Last gear and output shaft of a micro servo. z = 0 is the wheel's underside, on its axis; mm.

- Driven by a nylon pinion 4.15 away: 8 teeth, module 0.25, 25° pressure angle, shift 0.45, Ø2.62 tips, 3.125 turns per output turn. It covers z -0.35 to 3.0.
- Upper bearing: nylon, Ø3.99 bore, z 3.0 to 4.55, whose lower face can take upward thrust.
- Below: a Ø0.8 steel sensor shaft, to be fixed in, entering 2.5; its last 1.55 has a flat 0.2 deep, which faces the pinion at mid-travel. Another gear's hub ends at z -0.1.
- Stop track round the bearing: R2.4–3.3, z 3.0–3.8, 239.2° long, centred opposite the pinion, top outer edge bevelled 0.35. Stops must act at 98° each way.
- Horns: 3.9 mm spline, 25 serrations, tip at z 7.5, 1.5 mm tapping screw.
- Torque 25 mN m at stall; 5 N sideways on the horn.
- Greased, dry.
- 200,000 needed yearly.

Wheel, stop, journal and spline share one acetal moulding, so nothing can slip between the wheel and the spline. Acetal runs well on the nylon pinion and bearing.

The wheel has 25 teeth over a 2.8 mm face. Stall puts 25 / 3.14 = 8 N on a tooth, and 8 / (2.8 × 0.25 × 0.3) = 38 MPa against a yield of about 65.

The track leaves 239.2 - 196 = 43.2° for the stop lug, three tooth pitches. It stands on filled teeth, which never reach the pinion within the travel. Its outer edge is bevelled like the track.

The journal is 3.95 mm, with a 5 mm shoulder 0.1 mm below the bearing. All of it lies in one mould plate, so no parting line crosses the journal.

The sensor shaft presses into a 0.77 mm bore, round at the mouth and D-shaped beyond. A ring cored 1.6 mm deep thins the wheel between hub and rim. The horn screw gets a 1.2 mm hole, 3.4 mm deep.

CAD program (build123d, mm):

```python
"""Output gear, built up from the wheel's underside, with the pinion toward +X.

HIGH_DECK, SPLINE_TIP and GEAR_Z are heights above the servo's bottom.
"""

import math
from build123d import *

HIGH_DECK = 17.1
LEAD_IN = 0.1  # twice the chamfer on the mouth of the shaft's bore
COLLAR_HIGH = 0.15
JOURNAL_D = 3.95
SPLINE_D, SPLINE_TEETH, SPLINE_TIP, SPLINE_EDGE_R = 3.9, 25, 20.2, 0.4
SERRATION_FLANK, SERRATION_R = 35, 0.12
HORN_HOLE_D, HORN_HOLE_MOUTH = 1.2, 0.15
HORN_HOLE_DEEP = 3.4
STAGES = [(0.15, 9, 45, 0.3, 1.72, 6.74), (0.15, 12, 44, 0.25, 2.16, 6.74), (0.2, 9, 32, 0.4, 2.32, 6.76), (0.25, 8, 25, 0.45, 2.62, 6.62)]
PIN_X, MOTOR_CENTRES = 4.15, 3.93  # from the output axis to the pinion's, and on to the motor's
PRESSURE_ANGLE, BACKLASH, TIP_CLEARANCE = 25, 0.03, 0.05
ROOT_FILLET = 0.25  # in modules
GEAR_Z, FACES = (9, 10.15, 11.1, 12.7), (0.8, 0.6, 1.25, 2.8)  # undersides and widths of the four wheels
AXLE_D = 0.8
SHOULDER_D, SHOULDER_HIGH = 5, 0.1
RELIEF_IN_R, RELIEF_OUT_R, RELIEF_DEEP = 1.05, 1.75, 1.6  # coring under the output wheel
GATES, GATE_R, GATE_SINK_D, GATE_SINK_DEEP = 3, 2.25, 0.8, 0.15
LUG_TEETH = 3
LUG_R = 3.2
LUG_HIGH = 0.9
LUG_BEVEL = 0.35  # on the outer edge of the lug, as on that of its track
PRESS = 0.03  # on the diameter of the potentiometer's shaft
KEY_BORE_DEEP, KEY_LONG, KEY_FLAT = 2.5, 1.4, 0.2  # the bore for the potentiometer shaft, the D-shaped part of it, and the depth of the shaft's flat
CENTRES = [MOTOR_CENTRES, PIN_X, PIN_X, PIN_X]
MESH_SIDES = [180, 180, 0, 180]  # the way from each pinion to its wheel
LUG_ANGLE = LUG_TEETH * 360 / STAGES[3][2]
STANDING, HANGING = (Align.CENTER, Align.CENTER, Align.MIN), (Align.CENTER, Align.CENTER, Align.MAX)


def level(z):
    return Plane.XY.offset(z)


def sector_plan(radius, angle, inner=0):
    """A sector of this angle that points to -X, away from the pinion, from the axis or from an inner radius."""
    with BuildSketch() as plan:
        with BuildLine():
            rim = CenterArc((0, 0), radius, 180 - angle / 2, angle)
            Polyline(rim @ 1, (0, 0), rim @ 0)
        make_face()
        if inner:
            Circle(inner, mode=Mode.SUBTRACT)
    return plan.sketch


def flatted_plan(diameter, flat_x):
    """A circle with a flat on the +X side, toward the pinion."""
    with BuildSketch() as plan:
        Circle(diameter / 2)
        with Locations((flat_x, 0)):
            Rectangle(diameter, diameter, align=(Align.MIN, Align.CENTER), mode=Mode.SUBTRACT)
    return plan.sketch


def involute(angle):
    return math.tan(angle) - angle


def gear_plan(module, teeth, shift, tip, root, first_tooth):
    """An involute gear between these two radii, with a tooth at the angle first_tooth."""
    pressure = math.radians(PRESSURE_ANGLE)
    base = module * teeth / 2 * math.cos(pressure)

    def flank(radius, side):
        half = (math.pi / 2 + 2 * shift * math.tan(pressure)) / teeth
        half += involute(pressure) - involute(math.acos(min(1, base / radius)))
        return radius * math.cos(half), side * radius * math.sin(half)

    start = base if base > root + ROOT_FILLET * module else root - 0.1 * module
    radii, foot = [start + (tip - start) * (k / 4) ** 2 for k in range(5)], root - 0.5 * module
    with BuildSketch() as tooth:
        with BuildLine():
            left = Spline(*[flank(r, 1) for r in radii])
            right = Spline(*[flank(r, -1) for r in radii])
            Line(left @ 1, right @ 1)
            Polyline(left @ 0, (left @ 0) * (foot / start), (right @ 0) * (foot / start), right @ 0)
        make_face()
    with BuildSketch() as plan:
        Circle(root)
        with PolarLocations(0, teeth, start_angle=first_tooth):
            add(tooth.sketch)
        fillet(plan.vertices().filter_by(lambda v: abs(math.hypot(v.X, v.Y) - root) < 1e-5), ROOT_FILLET * module)
    return plan.sketch


def wheel_plan(stage):
    """It has a tooth toward its pinion, and the shift that leaves the backlash at the stage's centres."""
    module, pinion, teeth, pinion_shift, pinion_tip_d, tip_d = STAGES[stage]
    pressure = math.radians(PRESSURE_ANGLE)
    working = math.acos(module * (pinion + teeth) / 2 * math.cos(pressure) / CENTRES[stage])
    shifts = ((involute(working) - involute(pressure)) * (pinion + teeth) - BACKLASH / module) / (2 * math.tan(pressure))
    root = CENTRES[stage] - pinion_tip_d / 2 - TIP_CLEARANCE
    return gear_plan(module, teeth, shifts - pinion_shift, tip_d / 2, root, MESH_SIDES[stage] + 180)


def spline_plan():
    """Shallow triangular serrations, rounded at crest and root."""
    flank, pitch = math.radians(SERRATION_FLANK), 360 / SPLINE_TEETH
    crest = SPLINE_D / 2 + SERRATION_R * (1 / math.cos(flank) - 1)
    root = crest * (1 - math.radians(pitch / 2) * math.tan(flank))
    with BuildSketch() as plan:
        Polygon(*[Vector(root if k % 2 else crest, 0).rotate(Axis.Z, k * pitch / 2) for k in range(2 * SPLINE_TEETH)], align=None)
        fillet(plan.vertices(), SERRATION_R)
    return plan.sketch


def rims(part, z, radius):
    """The round edges of this radius at height z."""
    return [e for e in part.edges().filter_by(GeomType.CIRCLE) if abs(e.radius - radius) < 0.004 and abs(e.arc_center.Z - z) < 1e-4]


def gate_sinks(places):
    """Shallow cones in the underside of a gear."""
    with BuildPart() as sinks:
        with Locations(*places):
            Cone(GATE_SINK_D / 2, GATE_SINK_D / 2 - GATE_SINK_DEEP, GATE_SINK_DEEP, align=STANDING)
    return sinks.part


def wheel_gates():
    return [Vector(GATE_R, 0).rotate(Axis.Z, k * 360 / GATES) for k in range(GATES)]


journal, tip = HIGH_DECK + COLLAR_HIGH - GEAR_Z[3], SPLINE_TIP - GEAR_Z[3]
with BuildPart() as gear:
    # last wheel and thrust shoulder; the stop lug stands on filled teeth that never come into mesh
    with BuildSketch():
        add(wheel_plan(3))
        add(sector_plan(STAGES[3][5] / 2, LUG_ANGLE))
    extrude(amount=FACES[3])
    with Locations((0, 0, FACES[3])):
        Cylinder(SHOULDER_D / 2, SHOULDER_HIGH, align=STANDING)
    with BuildSketch(level(FACES[3])):
        add(sector_plan(LUG_R, LUG_ANGLE, SHOULDER_D / 2))
    extrude(amount=LUG_HIGH)
    chamfer(rims(gear, FACES[3] + LUG_HIGH, LUG_R), LUG_BEVEL)
    # journal, and the spline with its softened front edge
    with Locations((0, 0, FACES[3])):
        Cylinder(JOURNAL_D / 2, journal - FACES[3], align=STANDING)
    with BuildSketch(level(journal)):
        add(spline_plan())
    extrude(amount=tip - journal)
    with BuildSketch(Plane.XZ):
        with Locations((JOURNAL_D / 2 - SPLINE_EDGE_R, tip - SPLINE_EDGE_R)):
            Rectangle(2 * SPLINE_EDGE_R, 2 * SPLINE_EDGE_R, align=(Align.MIN, Align.MIN))
            Circle(SPLINE_EDGE_R, mode=Mode.SUBTRACT)
    revolve(axis=Axis.Z, mode=Mode.SUBTRACT)
    # hole for the horn screw
    with Locations((0, 0, tip)):
        Cylinder(HORN_HOLE_D / 2, HORN_HOLE_DEEP, align=HANGING, mode=Mode.SUBTRACT)
    chamfer(rims(gear, tip, HORN_HOLE_D / 2), HORN_HOLE_MOUTH)
    # bore for the potentiometer shaft: round where the shaft is bent most, a D beyond
    Cylinder((AXLE_D - PRESS) / 2, KEY_BORE_DEEP - KEY_LONG, align=STANDING, mode=Mode.SUBTRACT)
    with BuildSketch(level(KEY_BORE_DEEP)):
        add(flatted_plan(AXLE_D - PRESS, (AXLE_D - PRESS) / 2 - KEY_FLAT))
    extrude(amount=-KEY_LONG, mode=Mode.SUBTRACT)
    chamfer(rims(gear, 0, (AXLE_D - PRESS) / 2), LEAD_IN / 2)
    # coring between hub and rim
    with BuildSketch():
        Circle(RELIEF_OUT_R)
        Circle(RELIEF_IN_R, mode=Mode.SUBTRACT)
    extrude(amount=RELIEF_DEEP, mode=Mode.SUBTRACT)
    add(gate_sinks(wheel_gates()), mode=Mode.SUBTRACT)

result = gear.part
```
